- One of a pair that swings a row of gripper fingers: a link pushes it, and the fingers hang from it.
- Datum: shaft axis; X outward, Z up, with the row closed.
- Shaft: 20 mm, with a 6 × 6 mm key on the +X side whose base is 6.5 mm from the axis. The arm must not shift along the shaft.
- Link: turns on a 10 mm shoulder screw with an M8 thread, 49.5 mm from the axis and 60° above X.
- Finger block: its flat top is 38 mm below the axis, fixed by two M6 screws from below at X −8 and 5.
- Room along the shaft: 14 mm.
- Worst load, in a sideways stop: 0.55 kN from the link, nearly square to its radius, against 27 N m from the fingers.
- 160 a year.

Link and fingers act on the same arm, so the moment passes through its own metal. The key only keeps the pair in line and shares out unequal loads.

The arm is a 12 mm plate milled from 6061-T6, thick enough for M6 threads in its edge with 3 mm on each side. The hub has a radius of 20 mm. Below it a 30 mm wide leg ends flat on the finger block, with two threads 14 mm deep.

The horn is 20 mm wide. At the hub's edge it bends under 545 N × 29.5 mm = 16 N m, which is 20 MPa on 20 × 12 mm. Fillets of 8 mm ease the roots of horn and leg. The M8 thread goes right through, so one arm serves either side.

The keyway is broached to 12.8 mm from the axis, 0.3 mm over the key. An M5 set screw bears on the key and stops the arm from sliding.

The model, in CadQuery:

```python
"""Arm, drawn lying flat about z = 0: Y here is the brief's Z, and Z here runs along the shaft."""

import math
import cadquery as cq

LEAD = 0.5  # lead-in chamfer of the shaft's bore
M5 = (5, 0.8)
M6 = (6, 1)
M8 = (8, 1.25)
RUN_OUT = 3
SHAFT_D = 20
KEY = 6
KEY_FLOOR, KEY_ROOF = 6.5, 12.8
HUB_R, ARM_W, ARM_T = 20, 30, 12
BLOCK_TOP = -38
BLOCK_SCREW_XS = (-8, 5)
ARM_THREAD = 14
HORN_L, HORN_AT, HORN_W = 49.5, 60, 20  # each arm has a horn for its link; the angle counts from the row's X

SIDES = (-1, 1)


def tap(size, depth):
    """Cutter for a blind thread and the tap drill's hole beyond it, running from the origin along +Y."""
    r, drill_d = size[0] / 2, tap_drill(size)
    end = depth + RUN_OUT
    return (
        cq.Workplane("XY")
        .polyline([(0, 0), (r, 0), (r, depth), (drill_d / 2, depth), (drill_d / 2, end), (0, end + 0.3 * drill_d)])
        .close()
        .revolve(360, (0, 0, 0), (0, 1, 0))
    )


def tap_drill(size):
    return round(size[0] - size[1], 1)


HORN_EYE = (HORN_L * math.cos(math.radians(HORN_AT)), HORN_L * math.sin(math.radians(HORN_AT)))


def arm_body():
    hub = cq.Workplane("XY").circle(HUB_R).extrude(ARM_T / 2, both=True)
    block = cq.Workplane("XY").center(0, BLOCK_TOP / 2).rect(ARM_W, -BLOCK_TOP).extrude(ARM_T / 2, both=True)
    horn = (
        cq.Workplane("XY")
        .center(HORN_EYE[0] / 2, HORN_EYE[1] / 2)
        .slot2D(HORN_L + HORN_W, HORN_W, HORN_AT)
        .extrude(ARM_T / 2, both=True)
    )
    body = hub.union(block).union(horn)

    neck = -math.sqrt(HUB_R**2 - (ARM_W / 2) ** 2)
    root_angles = [math.radians(HORN_AT) + s * math.asin(HORN_W / 2 / HUB_R) for s in SIDES]
    roots = [(HUB_R * math.cos(a), HUB_R * math.sin(a)) for a in root_angles]
    corners = [
        body.edges("|Z").edges(cq.selectors.NearestToPointSelector((x, y, 0))).val()
        for x, y in [(-ARM_W / 2, neck), (ARM_W / 2, neck), *roots]
    ]
    return body.newObject(corners).fillet(8)


arm = (
    arm_body()
    .faces(">Z")
    .workplane(origin=(0, 0, 0))
    .hole(SHAFT_D)
    .edges("%CIRCLE")
    .edges(cq.selectors.BoxSelector((-1, -1, -ARM_T), (1, 1, ARM_T)))
    .chamfer(LEAD)
)
arm = arm.cut(cq.Workplane("XY").box(KEY_ROOF, KEY, ARM_T, centered=(False, True, True)))
arm = arm.cut(cq.Workplane("YZ", origin=(KEY_FLOOR, 0, 0)).circle(M5[0] / 2).extrude(HUB_R - KEY_FLOOR))
arm = arm.faces(">Z").workplane(origin=(0, 0, 0)).pushPoints([HORN_EYE]).hole(M8[0])
for x in BLOCK_SCREW_XS:
    arm = arm.cut(tap(M6, ARM_THREAD).translate((x, BLOCK_TOP, 0)))

result = arm
```
